A worm gear motor raises a robot's arm through this gear, which sits on the motor's 8 mm shaft. Taking the motor's mounting face as zero, a 3 mm plate lies on it, the shaft ends at 15 mm and has a flat from 3 mm onward, 3 mm off its centre, and the driven gear fills 11 to 17 mm at 44 mm centres, with 44 teeth of module 1 and 20 degrees. The ratio is 1:1, the torque never passes 4.2 N m because the driven side slips, it reverses with every gesture, and 600 are wanted a year for dry indoor use.

The teeth follow from the partner: 44 of module 1, 6 mm wide, standing at 11 to 17 mm. The real question is how to hold the gear on a shaft that ends at 15 mm, only 4 mm into the teeth.

An 18 mm hub fills the space on the motor's side, from 4 to 11 mm, and stops about 1 mm short of the plate. It gives the bore its length and carries an M4 set screw at 7.5 mm, well within the shaft's flat, so the gear can't creep round as the torque reverses.

C45 steel gives that set screw a strong thread; in a softer metal it would work loose sooner. The blank with its hub is turned from bar, the teeth are hobbed, and the hub is then tapped. The hub is much smaller than the tooth roots, so the hob runs out freely. Blackening keeps rust off.

The model, in build123d:

```python
"""Shoulder pinion. z = 0 is the teeth's face on the motor's side, 11 mm from the motor's mounting face; z points away from the motor."""

import math
from build123d import *

FINE_EDGE = 0.3
MODULE, BACKLASH, FACE_WIDTH = 1, 0.1, 6
SHOULDER_TEETH = 44
UP = (Align.CENTER, Align.CENTER, Align.MIN)
DOWN = (Align.CENTER, Align.CENTER, Align.MAX)
SIDES = (-1, 1)


def sin(degrees):
    return math.sin(math.radians(degrees))


def cos(degrees):
    return math.cos(math.radians(degrees))


def bores(places, d, depth):
    """Round holes in the part that is being built, each going down its place's z."""
    with Locations(*places):
        Cylinder(d / 2, depth, align=DOWN, mode=Mode.SUBTRACT)


def radial(r, z, angle=0):
    """A place on a round face, with its z pointing out."""
    return Rot(0, 0, angle) * Pos(r, 0, z) * Rot(0, 90, 0)


FLIP = Rot(180, 0, 0)


def gear_outline(teeth):
    """Involute teeth of 20 degrees, one centred on +x."""
    pitch = MODULE * teeth / 2
    base, tip, root = pitch * cos(20), pitch + MODULE, pitch - 1.25 * MODULE
    involute = lambda r: math.degrees(math.tan(a := math.acos(min(base / r, 1))) - a)
    half = lambda r: math.degrees((math.pi * MODULE / 2 - BACKLASH) / 2 / pitch) + involute(pitch) - involute(r)
    foot = max(root, base)
    with BuildLine() as tooth:
        at = lambda r, angle: (r * cos(angle), r * sin(angle))
        for side in SIDES:
            ThreePointArc(*[at(r, side * half(r)) for r in (foot, pitch, tip)])
            if foot > root:
                Line(at(root, side * half(foot)), at(foot, side * half(foot)))
        CenterArc((0, 0), tip, -half(tip), 2 * half(tip))
        CenterArc((0, 0), root, half(foot), 360 / teeth - 2 * half(foot))
    return Face(Wire([edge.rotate(Axis.Z, 360 * k / teeth) for k in range(teeth) for edge in tooth.edges()]))


def gear(teeth, hubs, bore):
    """Teeth from z = 0 up, and its hubs as turned steps."""
    ends = [z for step in hubs for z in step[1:]] + [0, FACE_WIDTH]
    with BuildPart() as wheel:
        with BuildSketch():
            add(gear_outline(teeth))
        extrude(amount=FACE_WIDTH)
        for d, z0, z1 in hubs:
            with Locations((0, 0, z0)):
                Cylinder(d / 2, z1 - z0, align=UP)
        for end in (Pos(0, 0, max(ends)), Pos(0, 0, min(ends)) * FLIP):
            with Locations(end):
                CounterSinkHole(bore / 2, bore / 2 + FINE_EDGE, counter_sink_angle=90)
    return wheel.part


SHOULDER_PINION, SHOULDER_PINION_SET = (SHOULDER_TEETH, [(18, -7, 0)], 8), (4, 9, -3.5, (0,))


def set_places(screws):
    d, r, z, angles = screws
    return [radial(r, z, angle) for angle in angles]


sizes = SHOULDER_PINION
screws = SHOULDER_PINION_SET

with BuildPart() as wheel:
    add(gear(*sizes))
    bores(set_places(screws), screws[0], screws[1])

result = wheel.part
```
